When a prosthetic knee is fully bent, at 116 degrees, a pad on each arm of its lever must meet a flat aluminium face and end the motion quietly. Use the knee axis as datum, with the lever pointing back. Each arm is 15.75 mm wide and ends in a 10.2 mm radius centred 27.6 mm behind and 4.7 mm above; its underside runs forward from there, at 11 degrees to the level. At full bend the flat face lies 12.4 mm below the axis, its normal leaning 5 degrees back from straight down; it lies opposite only the outer 9 mm of each arm's width. An M2.5 thread, 4.2 mm deep, enters the tip's radius 35 degrees below the rear, 7.5 mm from the arm's outer side. The knee's rated 120 N m would put 2.2 kN on each pad. Damp and grit are normal. Counting both arms, 3,000 pads are used a year.

A metal pad would clack and mark the aluminium face, and a soft one would let the stop angle drift. Glass-filled polyamide lies between them, and at 3,000 a year a small mould pays.

The inside copies the lever's tip and underside, so the pad hooks round the arm and the screw only has to hold it there. The outside is a 13.2 mm arc, flattened to a 25 mm radius where it touches the flat face along a line, whatever small error the angle has. Where it touches, the pad is about 4.4 mm thick; each millimetre there shifts the stop by about 2 degrees.

The pad is 14.5 mm wide, a little narrower than the arm. Only its outer 8.75 mm meet the flat face. Without the flattening, the contact pressure there would peak at about 200 MPa at 2.2 kN, which leaves this polyamide no margin when it is damp. The 25 mm radius brings the peak to about 140 MPa, which is still close to what this polyamide takes, so it needs a load test. The countersunk M2.5 screw sits on the rear flank, away from the contact line. The middle of its head is 0.6 mm below the surface, and the upper edge 0.1 mm; on an arc of 12.8 mm that edge would stand 0.3 mm proud.

CAD program (CadQuery, mm):

```python
"""Flexion stop."""

import math
import cadquery as cq

DOME_R = 25
LEVER_TIP, LEVER_R, LEVER_TOP_SLOPE, LEVER_UNDER_SLOPE = (-27.6, 4.7), 10.2, 4, 11
PAD_CENTRE, PAD_R, PAD_TOP, PAD_FRONT, PAD_W = (-27.3, 2.8), 12.8, 8.5, -24.5, 14.5
PAD_SCREW_ANGLE = 215
PAD_BLEND = 1
STOP_NORMAL = 265                   # direction in which the pad meets the flat face, PAD_R from its centre
PAD_FACE_R, PAD_COVER = 25, 0.4     # radius where it touches; elsewhere the arc stands this much further out, and buries the screw's head
SUNK_HEAD = 4.7


def polar(radius, angle, centre=(0, 0)):
    return (centre[0] + radius * math.cos(math.radians(angle)), centre[1] + radius * math.sin(math.radians(angle)))


def in_side_view(point, y=0):
    return cq.Vector(point[0], y, point[1])


def lever_outline():
    """The lever from the side: its round tip, and flanks that run in to the hub."""
    top, under = polar(LEVER_R, 90 + LEVER_TOP_SLOPE, LEVER_TIP), polar(LEVER_R, 270 - LEVER_UNDER_SLOPE, LEVER_TIP)
    return (
        cq.Workplane("XZ")
        .moveTo(*top)
        .threePointArc(polar(LEVER_R, 180, LEVER_TIP), under)
        .lineTo(*polar(DOME_R, -LEVER_UNDER_SLOPE, under))
        .lineTo(*polar(DOME_R, LEVER_TOP_SLOPE, top))
        .close()
    )


def pad_screw_seat(y=0):
    """Where a flexion stop's screw has its head: the axis points out of the pad."""
    out = in_side_view(polar(1, PAD_SCREW_ANGLE))
    reach = PAD_R + (in_side_view(PAD_CENTRE) - in_side_view(LEVER_TIP)).dot(out) - 0.35
    origin = in_side_view(polar(reach, PAD_SCREW_ANGLE, LEVER_TIP), y)
    return cq.Workplane(cq.Plane(origin, cq.Vector(0, 1, 0), out))


face = (
    cq.Workplane("XZ")
    .moveTo(*polar(PAD_R - PAD_FACE_R, STOP_NORMAL, PAD_CENTRE))
    .circle(PAD_FACE_R)
    .extrude(PAD_W, both=True)
)
bounds = (
    cq.Workplane("XZ")
    .moveTo(PAD_FRONT - 1.5 * PAD_R, PAD_TOP - 1.5 * PAD_R)
    .rect(3 * PAD_R, 3 * PAD_R)
    .extrude(PAD_W, both=True)
)

pad = (
    cq.Workplane("XZ")
    .moveTo(*PAD_CENTRE)
    .circle(PAD_R + PAD_COVER)
    .extrude(PAD_W / 2, both=True)
    .intersect(face)
    .intersect(bounds)
    .cut(lever_outline().extrude(PAD_W, both=True))
    .edges("|Y")
    .edges(">X")
    .fillet(PAD_BLEND)
)

# the screw's hole, and room for its head to sink in
pad = (
    pad.copyWorkplane(pad_screw_seat())
    .pushPoints([(0, 0)])
    .cskHole(2 * 1.35, SUNK_HEAD, 90, PAD_R / 2)
    .copyWorkplane(pad_screw_seat())
    .circle(SUNK_HEAD / 2)
    .cutBlind(PAD_R / 2)
)

result = pad
```
